An infrared distance sensor looks out through the left front corner of a cleaning robot's bumper, and this pane closes the opening before it; 3,000 are needed a year. From the robot's centre on the floor (x forward, y left, z up), the bumper's skin is 2.5 mm thick and turns its corner on an 83 mm radius about x 105, y 102; the opening runs straight back along x, from y 100 to 174.5 and z 37.5 to 51.5, with 2.5 mm corners; it closes toward the back by 0.6° a side, and has these sizes at x 166. The sensor, 14 mm wide, 6 high and 6 deep, sits behind the pane at z 44.5, aimed 10° left of straight ahead from the corner's centre, with a flat foam seal before it. The pane is glued into the opening and the sensor into the pane, and the bumper hits furniture at 0.35 m/s all day.

The pane must pass infrared, hide the sensor and take knocks, so it is polycarbonate in a smoked, infrared-passing grade, injection moulded.

It follows the bumper's curve at 1.8 mm thickness and lies about 0.6 mm under the skin, so that flat furniture meets the bumper first. Its edge keeps 0.1 mm from the opening all round. At the outer end the curve would meet the opening's side in a sharp tip of about 26°; the pane is cut off square at x = 142.5 mm instead.

The back carries a pocket for the sensor: 14.1 mm wide, 4 mm deep, with walls 1.2 mm thick at their rims. Its floor is flat, because the foam would gap on a curved one. The sensor looks out at 10° to the mould's pull, so one side wall leans by 11°. That frees the pocket without a slide. The opposite wall is square to the floor inside and leans by 11° outside, so it grows to 2.0 mm at its root. That is more than the pane's 1.8 mm, and may leave a sink mark on the outside, beside the sensor's view.

The roots of these walls lie on the side of the pane that a knock stretches, and polycarbonate cracks from sharp corners. So they are rounded by 0.5 mm, inside the pocket and out. The pocket's outer corners are rounded by 1.2 mm, which lets the outer round run on past them unbroken. The foam, 0.7 mm thick when squeezed, keeps the sensor clear of the round. The rounds widen the foot of the thick wall from 2.0 to about 3.0 mm, which makes the sink mark likelier.

CAD program (build123d, mm):

```python
"""Corner window left."""

import math
from functools import cache
from build123d import *

def tan(degrees):
    return math.tan(math.radians(degrees))


def polar(radius, degrees, about=(0, 0)):
    return about[0] + radius * math.cos(math.radians(degrees)), about[1] + radius * math.sin(math.radians(degrees))


LENGTH = 376
WIDTH = 372
DRAFT, RIB_DRAFT = 1, 0.6
BUMPER_RADIUS = 83
BUMPER_TAPER = 2
LEG_ANGLE = 0.65  # by which each leg spreads
CORNER_WINDOW = (100, 174.5, 37.5, 51.5)
BUMPER_CORNER = (LENGTH / 2 - BUMPER_RADIUS, WIDTH / 2 - BUMPER_TAPER - BUMPER_RADIUS * (1 - tan(LEG_ANGLE)))
RANGER = (14, 6, 6)
RANGER_POCKET = (4, 1.2)
POCKET_ROOT = 0.5  # round at the roots of the pocket's walls; it stays under the squeezed foam's 0.7
RANGER_SEATS = [(10, 2.9, 44.5, 0), (70, 3.4, 52.5, 90)]  # heading, inset, height and roll of a sensor: the first is this pane's, the second belongs to another window and isn't used here
CUT, KEEP = Mode.SUBTRACT, Mode.INTERSECT
ALONG_X = Plane.YZ  # sketch in y, z


def oblong(x0, x1, y0, y1, r=0):
    return [(x0, y0, r), (x1, y0, r), (x1, y1, r), (x0, y1, r)]


def centred(x, y, length, width, r=0):
    return oblong(x - length / 2, x + length / 2, y - width / 2, y + width / 2, r)


def symmetric(corners):
    """A whole outline from the corners of its half with y > 0."""
    return corners + [(x, -y, r) for x, y, r in reversed(corners)]


def outline(corners, grow=0.0, height=0.0):
    """A closed wire through corners (x, y, radius), offset outward by grow."""
    spots = [Vector(x, y, height) for x, y, _ in corners]
    sense = math.copysign(1, sum(a.X * b.Y - b.X * a.Y for a, b in zip(spots, spots[1:] + spots[:1])))
    turns = []
    for k, (spot, (_, _, r)) in enumerate(zip(spots, corners)):
        come, go = (spot - spots[k - 1]).normalized(), (spots[(k + 1) % len(spots)] - spot).normalized()
        angle = math.atan2(come.cross(go).Z, come.dot(go))
        out = Vector(come.Y + go.Y, -come.X - go.X).normalized() * sense
        spot = spot + out * (grow / math.cos(angle / 2))
        convex = math.copysign(1, angle * sense)
        r = max(r + convex * grow, 0.3) if r else 0
        run = r * abs(math.tan(angle / 2))
        turns.append((spot - come * run, spot - out * (convex * r * (1 / math.cos(angle / 2) - 1)), spot + go * run, r))
    edges = []
    for (a, mid, b, r), after in zip(turns, turns[1:] + turns[:1]):
        edges += [Edge.make_three_point_arc(a, mid, b)] if r else []
        edges.append(Edge.make_line(b, after[0]))
    return Wire(edges)


def stack(corners, levels, on=Plane.XY):
    """An outline carried through levels (height, offset): drafts, chamfers and steps."""
    return Solid.make_loft([on * outline(corners, grow, height) for height, grow in levels], ruled=True)


def pad(corners, start, end, draft=DRAFT, grow=0.0, on=Plane.XY):
    """An outline extruded from start to end; it narrows toward end by the draft."""
    if not draft:
        return Solid.extrude(Face(on * outline(corners, grow, start)), on.z_dir * (end - start))
    return stack(corners, [(start, grow), (end, grow - abs(end - start) * tan(draft))], on)


def box(x0, x1, y0, y1, z0, z1):
    return pad(oblong(x0, x1, y0, y1), z0, z1, 0)


def bumper_line(inset, z):
    """The bumper's run at one point of its section; the legs spread toward their ends."""
    front, half, r = LENGTH / 2 - inset, WIDTH / 2 - inset, BUMPER_RADIUS
    corner = half - BUMPER_TAPER
    return outline(symmetric([(-40, half + 0.6, 0), (front, corner, r - inset)]), 0, z)


def corner_window(grow=0.0):
    return pad(oblong(*CORNER_WINDOW, 2.5), 195, 135, 0.6, grow + 0.3, ALONG_X)


def ranger_seat(heading, inset, z, side=1):
    """A place on a window's back, whose x looks out square to the window."""
    x, y = polar(BUMPER_RADIUS - inset, heading, BUMPER_CORNER)
    return Pos(x, side * y, z) * Rot(0, 0, side * heading)


def ranger_pocket(heading, inset, z, roll, pull):
    """The walls round a distance sensor, which is glued in against its seal. They lean to the mould's pull where they would be undercut."""
    (width, height), (depth, wall), skew = RANGER[1::-1] if roll else RANGER[:2], RANGER_POCKET, abs(heading - pull)
    seat, half, lean = ranger_seat(heading, inset, z), width / 2 + 0.05, depth * tan(skew + DRAFT)
    plan = lambda points: seat * pad([(x, math.copysign(1, heading - pull) * y, 0) for x, y in points], -12, 12, 0)
    slab = lambda grow, draft: seat * Rot(0, 0, pull - heading) * pad(centred(0, 0, 40, height), 5, -10, draft, grow, ALONG_X)
    outer = plan([(-depth, -half - wall), (1.2, -half - wall - (depth + 1.2) * tan(skew + DRAFT)), (1.2, half + lean + wall - (depth + 1.2) * tan(skew - DRAFT)), (-depth, half + lean + wall)])
    block = outer & slab(wall + 0.2, RIB_DRAFT)
    block = block.fillet(wall, sorted(block.edges(), key=lambda edge: edge.length)[:4])  # the outer corners, so that the round at their foot runs on
    hollow = plan([(-2 * depth, -half), (0, -half), (0, half), (-2 * depth, half + 2 * lean)]) & slab(0, -RIB_DRAFT)
    hollow = hollow.fillet(POCKET_ROOT, hollow.faces().sort_by(Axis.X)[-1].edges())  # round the pocket's floor
    return block - hollow


def pane(opening, seat, pull):
    """A smoked window that follows the bumper's curve, and carries its distance sensor."""
    with BuildPart() as window:
        add(Solid.make_loft([bumper_line(0.5 + lean, z) for lean, z in ((0, 30), (0.2, 53), (1.9, 70))], ruled=True))
        add(Solid.make_loft([bumper_line(2.3 + lean, z) for lean, z in ((0, 29), (0.2, 53), (2, 71))], ruled=True), mode=CUT)
        add(opening, mode=KEEP)
        add(ranger_pocket(*seat, pull))
        # the outer roots of the pocket's walls bound the hole in the face of the pane's back
        back = max((face for face in window.part.faces() if face.inner_wires()), key=lambda face: face.area)
        fillet(back.inner_wires()[0].edges(), POCKET_ROOT)
    return window.part


@cache
def make_corner_window_left():
    return pane(corner_window(-0.1) & box(142.5, 200, 0, 200, 0, 100), RANGER_SEATS[0], 0)


result = make_corner_window_left()
```
